We need the soft stop at the ends of a ball screw slide, 1,200 a year. A flat metal face, 66 mm wide, strikes it at 250 mm/s with 15 J. The motor may then stall against it with 2,700 N, or with 8.1 kN at its peak.

Take the struck face as x = 0 and the steel foot it stands on as z = 0. The striking face begins at z 2.5. A steel post backs the stop: 24 wide, 7 thick, round-ended, 12.5 high, with its front at x 17 and a 1 mm fillet at its root. The stop has to hold on this post without screws.

The ball screw passes overhead with its underside at z 18.5. At x 27 a bearing retainer begins, and its screw heads leave 31 mm of width from x 22 on. Two screws hold the foot down: their heads, 8.5 across and 5 high, stand on it at x 15, 22 mm to each side of the middle. Expect up to 9 mm of squash in the worst case. The hall is dry.

The stop has to give several millimetres and spring back, so it is polyurethane of 95 Shore A. The block is 26 x 30 x 13 mm, a flat outline that is milled from sheet without a mould.

The 17 mm in front of the post is the cushion. A rated stall presses 2,700 / (30 x 10.5) = 8.6 MPa on the struck area; I estimate 3 mm of squash, to be tested.

The slot is 0.3 mm smaller than the post each way, so the block grips it. A 1 mm chamfer at the slot's lower edge clears the post's root fillet, and the block sits flat on the foot.

Squashed by 9 mm, the cushion would grow about 6 mm in height if it spreads evenly, and the ball screw is only 5.5 mm above it. A round relief in the top, 12 mm across and 2 mm deep, gives the bulge room there. Each side would grow about 7 mm, and the foot's screw heads are only 2.75 mm away. From about 5 mm of squash on, the block presses against them, so the squash test must go to 9 mm between these heads and show that they don't cut it.

The model, in build123d:

```python
"""Bumper. Its struck face is x = 0. The slot's lead-in clears the post's root."""

from build123d import *

BUMPER_L, BUMPER_W, BUMPER_H, BUMPER_R = 26, 30, 13, 2
BUMPER_CUSHION = 17  # from the struck face to the post
BUMPER_RELIEF_D, BUMPER_RELIEF_X, BUMPER_RELIEF_DEPTH = 12, 9.5, 2  # room for the bulge under the ball screw
BUMPER_GRIP = 0.3  # the slot is this much under the post
POST_W = 24
POST_T = 7
POST_ROOT_R = 1
POST_X = BUMPER_CUSHION + POST_T / 2

with BuildPart() as bumper:
    with BuildSketch():
        with Locations((BUMPER_L / 2, 0)):
            RectangleRounded(BUMPER_L, BUMPER_W, BUMPER_R)
        with Locations((POST_X, 0)):
            SlotOverall(POST_W - BUMPER_GRIP, POST_T - BUMPER_GRIP, rotation=90, mode=Mode.SUBTRACT)
    extrude(amount=BUMPER_H)
    chamfer(bumper.faces().sort_by(Axis.Z)[0].inner_wires()[0].edges(), POST_ROOT_R)
    with Locations((BUMPER_RELIEF_X, 0, BUMPER_H)):
        Hole(BUMPER_RELIEF_D / 2, BUMPER_RELIEF_DEPTH)

result = bumper.part
```
